- Holds the sockets of four motor leads under the roof of a robot's base, so a fitter can reach the plugs from below through a service opening.
- Datum: midway between two M4 threads in bosses that face down, at x ±45. The casting is painted, but these bosses are spot-faced and left bare.
- Four panel sockets, plugged horizontally: body 9.8 mm square, flange 25 × 12 mm on the back, two M2.5 screws 19 mm apart along the flange. Each plug needs a 20 mm pitch for fingers.
- Cable loops lie 45 mm below the bosses; stay above them.
- Allow 40 N of pull on a plug.
- It must be earthed without a wire of its own. Dry, indoors.
- Yearly need: 120.

An angle bent from one 2 mm strip does the job: a 19 mm foot under the two bosses and an upright that hangs 39 mm down with the sockets in a row. It is laser-cut in 5052-H32, which takes the 2 mm inside bend.

The sockets' flanges stand upright. They are then only 12 mm wide, so four fit at a 20 mm pitch in a width of 104 mm. Their middles are 22 mm below the bosses. The flanges start 9.5 mm down, clear of the bend, and end 4.5 mm short of the free edge.

A 40 N pull acts 20 mm from the foot. Even if only a 20 mm strip resists it, the stress is 40 × 20 / (20 × 2² / 6) = 60 MPa, well under the sheet's yield.

The bracket is left bare, as the bosses' faces are, so its two M4 screws and the foot earth it to the casting.

CAD program (FreeCAD, mm):

```python
"""Plug bracket, drawn upside down: z points down from the bosses' faces, and the brief's datum lies at y = 12."""

import math

import FreeCAD as App
import Part
from FreeCAD import Vector

CLEARANCE = {2.5: 2.9, 3: 3.4, 4: 4.5, 5: 5.5, 6: 6.6, 8: 9}
BRACKET_T, BRACKET_BEND, BRACKET_CORNER = 2, 2, 2
PLUG_BRACKET_SIZE = (104, 19, 39)
PLUG_BRACKET_HOLES = [(-45, 12), (45, 12)]
LEAD_SOCKET_X, LEAD_SOCKET_Z = (30, -10, -30, 10), 22  # the three shoulders, then the tool
LEAD_SOCKET_CUT, LEAD_SOCKET_SCREWS = 10.4, [(-9.5, 0), (9.5, 0)]


def angle_bracket(size, holes, screw):
    """A bent strip: its foot lies on z = 0 and runs toward +y, the back of its upright is y = 0."""
    (width, foot, height), t = size, BRACKET_T
    x0 = -width / 2
    bend = t + BRACKET_BEND  # both bends are centred on y = z = bend
    inner_mid = bend - BRACKET_BEND * math.sqrt(0.5)
    outer_mid = bend - bend * math.sqrt(0.5)

    outer_arc = Part.Arc(Vector(x0, 0, bend), Vector(x0, outer_mid, outer_mid), Vector(x0, bend, 0))
    inner_arc = Part.Arc(Vector(x0, bend, t), Vector(x0, inner_mid, inner_mid), Vector(x0, t, bend))
    foot_lines = Part.makePolygon([
        Vector(x0, bend, 0), Vector(x0, foot, 0), Vector(x0, foot, t), Vector(x0, bend, t),
    ])
    upright_lines = Part.makePolygon([
        Vector(x0, t, bend), Vector(x0, t, height), Vector(x0, 0, height), Vector(x0, 0, bend),
    ])
    side = Part.Wire([outer_arc.toShape()] + foot_lines.Edges + [inner_arc.toShape()] + upright_lines.Edges)
    bracket = Part.Face(side).extrude(Vector(width, 0, 0))

    corners = []
    for e in bracket.Edges:
        c = e.CenterOfMass
        at_side = abs(abs(c.x) - width / 2) < 1e-4
        if at_side and (abs(c.y - foot) < 1e-4 or abs(c.z - height) < 1e-4):
            corners.append(e)
    bracket = bracket.makeFillet(BRACKET_CORNER, corners)

    return bracket.cut([Part.makeCylinder(CLEARANCE[screw] / 2, t, Vector(x, y, 0)) for x, y in holes])


bracket = angle_bracket(PLUG_BRACKET_SIZE, PLUG_BRACKET_HOLES, 4)

cuts = []
for x in LEAD_SOCKET_X:
    cuts.append(Part.makeBox(
        LEAD_SOCKET_CUT, BRACKET_T, LEAD_SOCKET_CUT,
        Vector(x - LEAD_SOCKET_CUT / 2, 0, LEAD_SOCKET_Z - LEAD_SOCKET_CUT / 2),
    ))
    # the screws stand above and below the socket
    for up, across in LEAD_SOCKET_SCREWS:
        cuts.append(Part.makeCylinder(
            CLEARANCE[2.5] / 2, BRACKET_T,
            Vector(x - across, 0, LEAD_SOCKET_Z + up), Vector(0, 1, 0),
        ))

result = bracket.cut(cuts)
Part.show(result)
```
